We lift a pool robot by a handle whose two legs stand inside a round chimney. I need the piece that ties each leg to the chimney's wall from outside. Take the datum on the chimney's outer face, on the joint's axis.

- Chimney: 156 mm outside diameter, wall 3.1 mm, with an 8.2 mm hole on the axis.
- Leg: its face is 3.8 mm inside the datum. It is solid there, 14 mm thick, with a 2.8 mm pilot hole on the axis for a 3.5 x 16 thread-forming screw.
- Beside the joint a rib on the chimney starts 7.3 mm from the axis. A small stud below it ends 7.8 mm from the axis.

Each joint carries 60 N upward from the leg. It lives in chlorinated water and sun, and nothing may catch a hand. We need 40,000 a year.

The 60 N crosses as shear: the screw takes it from the leg, and an 8 mm spigot round the screw passes it to the edge of the chimney's hole. Round the screw's 3.9 mm hole it has 38 mm² left, which gives 1.6 MPa.

The spigot is 3.8 mm long, 0.7 more than the wall is thick. The screw therefore clamps the leg against the spigot's end and doesn't pull it onto the wall.

Outside is a 14 x 15 mm cap. It leaves 0.3 mm to the rib and the stud, which also keep it from turning. The cap is 6.5 mm thick below, then steps down and slopes to about 4 mm at the top. A 7.6 mm recess sinks the screw's head below that slope. The cap's outer rim and its step stand 4 to 6.5 mm proud of the chimney, where square edges could catch a hand, so both are rounded by 0.5 mm.

I mould it in acetal, which is tough and hardly swells in water. It must be a black copolymer, stabilised against ultraviolet: plain acetal turns brittle in the sun, and the homopolymer stands chlorine less well. The mould parts at the face on the chimney. Four small blind holes in that face thin the corners.

The part in FreeCAD (millimetres):

```python
"""Side clip. Its z points out of the chimney, y up."""

import math

import FreeCAD as App
import Part
from FreeCAD import Vector

DRAFT, RIB_DRAFT = 1, 0.6
CLEAR = {2.9: 3.2, 3.5: 3.9, 4: 4.5, 4.2: 4.6}  # screw size: clearance hole
CHIMNEY_R = 78
CLIP_W = 14
CLIP_H = 15
CLIP_SPIGOT = 8
HANDLE_X = 74.2


def lean(height, angle=DRAFT):
    return abs(height) * math.tan(math.radians(angle))


def outline(x0, x1, y0, y1, z, r):
    """A rectangular wire at height z, with rounded corners."""
    up = Vector(0, 0, 1)
    return Part.Wire([
        Part.makeLine(Vector(x0 + r, y0, z), Vector(x1 - r, y0, z)),
        Part.makeCircle(r, Vector(x1 - r, y0 + r, z), up, 270, 360),
        Part.makeLine(Vector(x1, y0 + r, z), Vector(x1, y1 - r, z)),
        Part.makeCircle(r, Vector(x1 - r, y1 - r, z), up, 0, 90),
        Part.makeLine(Vector(x1 - r, y1, z), Vector(x0 + r, y1, z)),
        Part.makeCircle(r, Vector(x0 + r, y1 - r, z), up, 90, 180),
        Part.makeLine(Vector(x0, y1 - r, z), Vector(x0, y0 + r, z)),
        Part.makeCircle(r, Vector(x0 + r, y0 + r, z), up, 180, 270),
    ])


def pad(x0, x1, y0, y1, z0, z1, r, draft=RIB_DRAFT):
    """A rectangular boss or pocket, at its full size at z0."""
    d = lean(z1 - z0, draft)
    return Part.makeLoft([
        outline(x0, x1, y0, y1, z0, r),
        outline(x0 + d, x1 - d, y0 + d, y1 - d, z1, r - d),
    ], True, True)


def peg(d, z0, z1, draft=RIB_DRAFT, x=0, y=0):
    """A round boss or hole, d across at z0."""
    base, axis, height = Vector(x, y, z0), Vector(0, 0, z1 - z0), abs(z1 - z0)
    if draft:
        return Part.makeCone(d / 2, d / 2 - lean(height, draft), height, base, axis)
    return Part.makeCylinder(d / 2, height, base, axis)


def across(corners, x0, x1):
    """Extrudes a (y, z) sketch along x."""
    points = [Vector(x0, y, z) for y, z in corners]
    return Part.Face(Part.makePolygon(points + points[:1])).extrude(Vector(x1 - x0, 0, 0))


clip = pad(-CLIP_W / 2, CLIP_W / 2, -CLIP_H / 2, CLIP_H / 2, 0, 6.5, 1.5, 2)
clip = clip.cut(across([(-2.5, 7), (-2.5, 5.6), (CLIP_H / 2 + 1, 4), (CLIP_H / 2 + 1, 7)], -CLIP_W, CLIP_W))
# the outer rim and the step are rounded for the hand, but not the step's foot at z = 5.6
clip = clip.makeFillet(0.5, [e for e in clip.Edges if e.CenterOfMass.z > 4 and abs(e.CenterOfMass.z - 5.6) > 0.1])
clip = clip.fuse(peg(CLIP_SPIGOT, 0, HANDLE_X - CHIMNEY_R)).removeSplitter()
clip = clip.cut(peg(7.6, 7, 1, DRAFT))
clip = clip.cut(peg(CLEAR[3.5], -5, 2, 0))
for x in (-(CLIP_W - 4.6) / 2, (CLIP_W - 4.6) / 2):
    for y in (-(CLIP_H - 4.6) / 2, (CLIP_H - 4.6) / 2):
        clip = clip.cut(peg(2.2, 0, 2.8, 2, x, y))

result = clip
Part.show(result)
```
